An outrigger 60 mm wide and 100 mm high turns on a robot stand by means of this block; 800 are needed yearly. From the pivot axis outward, the outrigger's square end begins at 120 mm; it is a tube with outer corners of 16 mm radius, and its 8 mm wall is welded through to the block all round, from outside. The block turns between a deck above and a fork plate below, whose gap is 100 ±1.3 mm. The fork plate is 100 mm wide, ends 42 mm outside the axis and runs far inward; the outrigger folds up to 136° either way over it. A 25 mm pin passes through all three. An M16 stud, 75 mm from the axis, enters 28 mm from above to clamp the block against the deck. The foot load bends the block by 3.4 kN·m at the pin.

The welded gap may come out as small as 98.7 mm, so a block of the outrigger's full height could jam. I face the underside to leave 97 mm, and shims chosen for each fork take up the rest.

The relief must clear the fork plate when the outrigger is folded. At 136° the block's edge crosses the plate's side (50 + 30 cos 44°) / sin 44° = 103 mm from the axis. I relieve it to 108 mm and leave the last 12, which are shaped to meet the outrigger, at its full height up to the weld's bevel.

Sawn S355 flat bar, 60 × 100 × 150 mm, needs little other work. Beside the 25 mm bore the modulus is 35 × 97² / 6 = 54,900 mm³, so 3.4 kN·m gives 62 MPa. The M16 thread is 32 mm deep, 4 more than the stud enters.

The end toward the outrigger carries the weld's groove. A square end against the tube's square end would leave none, and the weld would not reach through the 8 mm wall that carries the foot load. I bevel that end 7 mm × 45° all round, which leaves a 1 mm root face. The bevel must also follow the tube's round corners, so I first mill the corners of the last 12 mm to the tube's 16 mm radius. The end face left is 46 × 86 mm with corners of 9 mm radius; four straight cuts on a square end would leave a root face of 9√2 − 8 = 4.7 mm at each corner, too thick to weld through.

CAD program (OpenSCAD, mm):

```openscad
// Pivot block.

$fn = 96;
eps = 0.01;

BEAM_H = 100;
PIVOT_AT = 485;
LOCK_AT = 560;
LOCK_R = LOCK_AT - PIVOT_AT;
LOCK_THREAD = 16;
LOCK_PITCH = 2;
LOCK_DEPTH = 28;
PIVOT_D = 25;
PIVOT_BLOCK = 60;
PIVOT_HEIGHT = BEAM_H - 3;
PIVOT_STEP = 108;
LEG_FROM = 120;
LEG_WALL = 8;
WELD_BEVEL = LEG_WALL - 1;  // leaves a root face of 1

top = BEAM_H / 2;
thread_depth = LOCK_DEPTH + 2 * LOCK_PITCH;

module bore(diameter, z0, z1) {
    translate([0, 0, z0])
        cylinder(d = diameter, h = z1 - z0);
}

// A rounded plate on z = 0, its top edges chamfered.
module bevelled_plate(width, height, thickness, radius, bevel) {
    hull()
        for (x = [-1, 1], y = [-1, 1])
            translate([x * (width / 2 - radius), y * (height / 2 - radius), 0]) {
                cylinder(r = radius, h = thickness - bevel);
                translate([0, 0, thickness - bevel])
                    cylinder(r1 = radius, r2 = radius - bevel, h = bevel);
            }
}

difference() {
    union() {
        translate([-PIVOT_BLOCK / 2, -PIVOT_BLOCK / 2, top - PIVOT_HEIGHT])
            cube([PIVOT_STEP + PIVOT_BLOCK / 2, PIVOT_BLOCK, PIVOT_HEIGHT]);

        // the outrigger's outline
        translate([PIVOT_STEP, 0, 0])
            rotate([90, 0, 90])
                bevelled_plate(PIVOT_BLOCK, BEAM_H, LEG_FROM - PIVOT_STEP, 2 * LEG_WALL, WELD_BEVEL);
    }

    bore(PIVOT_D, -top - eps, top + eps);

    translate([LOCK_R, 0, top]) {
        bore(LOCK_THREAD, -thread_depth, eps);
        bore(LOCK_THREAD - LOCK_PITCH, -thread_depth - 2 * LOCK_PITCH, eps);
    }
}
```
